A welding robot stands on three magnets, and a pair of these parts ties each magnet to the round plate under the robot; we need 6,000 a year. Measured from the robot's vertical axis along the magnet's centreline, the magnet's flat flank, 31 mm off that line, has two M6 threads at 111 and 159 mm, 10 mm below the insulated underside of the plate, and two M6 screws come down through the plate at 37 and 57 mm, 37 mm off the line. If the robot tips, the magnet pulls down on each part with up to 900 N at 135 mm; the next magnet's pair lies beyond a line 55° from this centreline, and the shop air is damp and dusty.

The bar is a short beam, loaded 78 mm outside its outer plate screw. That makes 900 × 78 = 70 N m at a section which the M6 thread narrows. In 12 × 20 flat bar, on edge, 6 mm of width remain beside the thread, so the stress is 70,000 / (6 × 20² / 6) = 175 MPa. 6061-T6 bears that; a bar 15 high would reach 312 MPa and yield.

Flat bar only needs sawing to 139 mm, drilling and tapping. The plate screws' threads go right through the height. The two magnet screws pass Ø6.6 holes, and their heads sink into 6 mm counterbores, flush with the side. The inner end stops at 31 mm, where its outer corner lies at 54.2°, so it clears the next magnet's bar by about 1.5 mm. The bare alloy bears damp shop air.

CAD program (build123d, mm):

```python
"""Base bar. x counts from the robot's vertical axis; y = 0 is the bar's middle, 37 mm off the magnet's centreline, with +y away from the magnet; z = 0 lies 10 mm below the plate's insulated underside."""

from types import SimpleNamespace
from build123d import *

PITCH = {2: 0.4, 2.5: 0.45, 3: 0.5, 4: 0.7, 5: 0.8, 6: 1, 8: 1.25}
CLEARANCE = {2: 2.4, 2.5: 2.9, 3: 3.4, 4: 4.5, 5: 5.5, 6: 6.6, 8: 9}
RUN_OUT = 2  # pitches of drilled hole under a blind thread
MAGNET_R = 135
BAR_FROM, BAR_TO, BAR_T, BAR_H, BAR_PLATE_SCREWS, BAR_SCREW_PITCH, BAR_SEAT = 31, 170, 12, 20, (37, 57), 48, 6


def level(z):
    return Plane.XY.offset(z)


def holes(face, points, d, depth, kind="drill"):
    """A set of like holes that start on a face: drilled, reamed, flat-bottomed, tapped blind or tapped through."""
    return SimpleNamespace(at=[face.from_local_coords(p) for p in points], up=face.z_dir, d=d, depth=depth, kind=kind)


def cut_holes(sets):
    steps = [(h, h.d, h.depth) for h in sets] + [(h, h.d - PITCH[h.d], h.depth + RUN_OUT * PITCH[h.d]) for h in sets if h.kind == "tap"]
    add([Solid.make_cylinder(d / 2, depth, Plane(p, z_dir=-h.up)) for h, d, depth in steps for p in h.at], mode=Mode.SUBTRACT)


def behind(y):
    return Plane((0, y, 0), (1, 0, 0), (0, 1, 0))


def base_bar_holes():
    side = [(MAGNET_R + x, 0) for x in (-BAR_SCREW_PITCH / 2, BAR_SCREW_PITCH / 2)]
    return [holes(level(BAR_H / 2), [(x, 0) for x in BAR_PLATE_SCREWS], 6, BAR_H, "tap through"),
            holes(behind(BAR_T / 2), side, CLEARANCE[6], BAR_T), holes(behind(BAR_T / 2), side, 11, BAR_SEAT, "flat")]


with BuildPart() as bar:
    with Locations(((BAR_FROM + BAR_TO) / 2, 0, 0)):
        Box(BAR_TO - BAR_FROM, BAR_T, BAR_H)
    cut_holes(base_bar_holes())

result = bar.part
```
